At each corner of a toy truck two suspension struts hang from one pin, which you are to design. Measured inward from the outer strut's face, it passes through:

- 0 to 7.8 mm: outer strut's eye, a round 5.1 mm hole, counterbored 6.2 by 0.8 mm at the face
- 8 to 11.8 mm: fixed cheek, a cross hole 4.75 mm across with 1.75 mm slots, and a 0.3 mm lead-in all round at both mouths
- 12 to 19.8 mm: inner strut's eye, round 5.1 mm
- 20 to 23.8 mm: second cheek, as the first

The struts swing on the pin, which itself must not turn. Nothing but the pin stops the outer strut from sliding off. If the whole truck lands on one wheel, each strut pushes with 14 N. The pin goes in from outside by hand. The truck needs four, and one truck is built a year.

The cheeks' holes ask for a cross section, 4.8 mm over ribs of 1.8 mm. It grips there by 0.05 mm and can't turn, while the struts' eyes have 0.3 mm of play on the ribs' ends. The outer strut overhangs its cheek by 6 mm between centres, so the pin bends with 14 × 6 = 84 N mm. On a section modulus of about 7 mm³ that is 12 MPa, which PA12 bears when the pin is printed lying down, with its layers lengthwise.

A flange 6 mm across and 0.8 mm thick sits in the outer eye's counterbore and holds that strut on. It has only 0.2 mm of play there, so the outer strut touches it before the ribs. Even if the flange took all 14 N, 9.6 mm from the cheek's centre, the pin would bend with 134 N mm, or 19 MPa, which PA12 bears too. A hollow stud, 4.8 by 1.7 mm, stands on it. From flange to tip the pin is 23.8 mm long, which reaches through the second cheek. The tip is bevelled 0.6 mm at 45° to find each hole.

CAD program (build123d, mm):

```python
"""Stud axle. An axle three long, with a flange and a hollow stud at its -Z end.

The origin is halfway from the flange's outer face to the tip, and +Z points inward. The outer strut's face lies at z = -11.8.
"""

import functools
from build123d import *

P = 8  # stud and hole pitch
GAP = 0.1  # every element stays this far inside its grid cell
STUD_D, STUD_H, STUD_BORE = 4.8, 1.7, 2.8
SINK_D = 6.2
SINK = 0.8
AXLE_D, RIB, RIB_ROOT = 4.8, 1.8, 0.45
LEAD = 0.3  # lead-in chamfers
UP = (Align.CENTER, Align.CENTER, Align.MIN)


def axle_l(length):
    return length * P - 2 * GAP


@functools.cache
def cross(less=0.0):
    """Section of a Technic cross axle; less is the grip of a hole for it."""
    with BuildSketch() as section:
        Rectangle(2 * AXLE_D, RIB - less)
        Rectangle(RIB - less, 2 * AXLE_D)
        fillet([corner for corner in section.vertices() if Vector(corner).length < RIB], RIB_ROOT)
        Circle((AXLE_D - less) / 2, mode=Mode.INTERSECT)
    return section.sketch


def turned(*points):
    """The solid that a profile of (radius, z) sweeps about Z."""
    with BuildPart() as part:
        with BuildSketch(Plane.XZ):
            with BuildLine():
                Polyline(*points, close=True)
            make_face()
        revolve(axis=Axis.Z)
    return part.part


@functools.cache
def stud(bore=0.0):
    top = [(STUD_D / 2, STUD_H - LEAD), (STUD_D / 2 - LEAD, STUD_H)]
    if bore:
        return turned((bore / 2, 0), (STUD_D / 2, 0), *top, (bore / 2, STUD_H))
    return turned((0, 0), (STUD_D / 2, 0), *top, (0, STUD_H))


def axle(length):
    half, r = axle_l(length) / 2, AXLE_D / 2
    with BuildPart() as part:
        extrude(cross(), amount=half, both=True)
        add(turned((0, -half), (r - 2 * LEAD, -half), (r + LEAD, 3 * LEAD - half), (r + LEAD, half - 3 * LEAD), (r - 2 * LEAD, half), (0, half)), mode=Mode.INTERSECT)
    return part.part


end = axle_l(3) / 2
with BuildPart() as part:
    add(axle(3))
    with Locations(Location((0, 0, SINK - end), (180, 0, 0))):
        Cylinder(SINK_D / 2 - GAP, SINK, align=UP)
        with Locations((0, 0, SINK)):
            add(stud(STUD_BORE))

result = part.part
```
